When a child holds a toy truck's wheel, this ring rides over the last gear and spares the motor. It slides on a 3 mm shaft. Heights are from the gear's face.

- The acetal gear has six teeth 0.7 mm high between radii of 3.1 and 4.7 mm, ramped at 30 degrees to its face. The ring's own face lies at 0.8 mm.
- An acetal hub takes the drive by four fingers, 3 mm wide, from a radius of 5.3 mm outward. They run from height 0.8 mm to a flange at 4.1 mm.
- A spring, 6.4 mm outside, 0.7 mm wire, 9.8 mm free and 3.2 N/mm, seats in the hub at 8.6 mm. It should press with 13 N at rest.
- The housing's bore is 14.4 mm.
- Slip at 0.075 to 0.1 N·m. 100,000 a year.

The ring must slide under load, so I mould it in nylon, which runs well against the acetal gear and hub.

The spring sets its thickness. A ring of 2 mm leaves 8.6 - 2.8 = 5.8 mm for the spring, which is then pressed by 4 mm: 4 x 3.2 = 13 N. Riding over lifts the ring 0.6 mm, and it still stays clear of the hub's flange by 0.7 mm.

Six teeth match the gear's. Four notches, 3.15 mm wide, take the fingers. They lie outside the teeth, where the same torque makes a smaller force: 0.1 N·m on four fingers at about 6 mm is 4 N each, so friction there can't pin the ring.

At 13.8 mm across it clears the housing. A 3.15 mm bore centres it on the shaft, and a spigot 4.85 mm across and 1.6 mm long centres the spring. Notches, teeth and bore all follow the mould's draw.

The model, in FreeCAD:

```python
"""Clutch ring. It is centred on the shaft, and its spigot centres the spring.
z = 0 is the ring's own face, 0.8 mm above the gear's; its teeth point down to the gear."""

import math
import FreeCAD as App
import Part
from FreeCAD import Vector

GEAR_BORE = 3.15
CLUTCH_TEETH, CLUTCH_R0, CLUTCH_R1, CLUTCH_GAP, CLUTCH_FLANK = 6, 3.1, 4.7, 0.8, 60
CLUTCH_D, CLUTCH_RING_T, SPIGOT_D, SPIGOT_L = 13.8, 2, 4.85, 1.6
FINGERS, FINGER_R, FINGER_W, FINGER_PLAY = 4, 5.3, 3, 0.15  # the ring slides on the hub's fingers, outside its teeth, where friction can't pin it

ORIGIN, Z_AXIS = Vector(0, 0, 0), Vector(0, 0, 1)


def slope(degrees):
    return math.tan(math.radians(degrees))


def polar(shape, count, start_angle=0):
    """Copies of a shape, evenly spaced about z."""
    return [shape.rotated(ORIGIN, Z_AXIS, start_angle + i * 360 / count) for i in range(count)]


def turned(profile):
    """A body of revolution about z, from (r, z) points."""
    points = [Vector(r, 0, z) for r, z in profile]
    face = Part.Face(Part.makePolygon(points + points[:1]))
    return face.revolve(ORIGIN, Z_AXIS, 360)


def gear_bore(z0, z1, d=GEAR_BORE, lead=0.15):
    return turned([(0, z0), (d / 2 + lead, z0), (d / 2, z0 + lead), (d / 2, z1 - lead), (d / 2 + lead, z1), (0, z1)])


def face_teeth(count, sections, start_angle=0):
    """Teeth that stand on a face, lofted through sections (radius, root z, root width, tip z, tip width)."""
    wires = []
    for r, root, root_w, tip, tip_w in sections:
        points = [Vector(r, -root_w / 2, root), Vector(r, root_w / 2, root), Vector(r, tip_w / 2, tip), Vector(r, -tip_w / 2, tip)]
        wires.append(Part.makePolygon(points + points[:1]))
    tooth = Part.makeLoft(wires, True, True)
    return polar(tooth, count, start_angle)


def clutch_teeth(z, way, start_angle=0):
    """Ramped teeth on the face at z, which seat on their flanks."""
    high, ramp = CLUTCH_GAP - 0.1, 2 * slope(CLUTCH_FLANK)
    widths = [(r, 2 * r * slope(90 / CLUTCH_TEETH)) for r in (CLUTCH_R0, CLUTCH_R1)]
    sections = [(r, z, w + ramp * CLUTCH_GAP / 2, z + way * high, w - ramp * (high - CLUTCH_GAP / 2)) for r, w in widths]
    return face_teeth(CLUTCH_TEETH, sections, start_angle)


def finger_notches(play):
    """The ring's notches for the hub's fingers."""
    length, width = CLUTCH_D - 2 * FINGER_R + 2 * play, FINGER_W + play
    notch = Part.makeBox(length, width, CLUTCH_RING_T, Vector(CLUTCH_D / 2 - length / 2, -width / 2, 0))
    return polar(notch, FINGERS, 180 / FINGERS)


r, top = SPIGOT_D / 2, CLUTCH_RING_T + SPIGOT_L

# the cylinder's seam is turned into a notch
ring = Part.makeCylinder(CLUTCH_D / 2, CLUTCH_RING_T).rotated(ORIGIN, Z_AXIS, 180 / FINGERS)
ring = ring.cut(finger_notches(FINGER_PLAY)).removeSplitter()
notch_edges = [e for e in ring.Edges if type(e.Curve) is Part.Line and abs(e.CenterOfMass.z - CLUTCH_RING_T) < 1e-4]
ring = ring.makeChamfer(0.3, notch_edges)

spigot = turned([(0, CLUTCH_RING_T), (r, CLUTCH_RING_T), (r, top - 0.5), (r - 0.2, top), (0, top)])
ring = ring.multiFuse([spigot] + clutch_teeth(0, -1, 180 / CLUTCH_TEETH)).removeSplitter()
ring = ring.cut(gear_bore(0, top))

result = ring
Part.show(result)
```
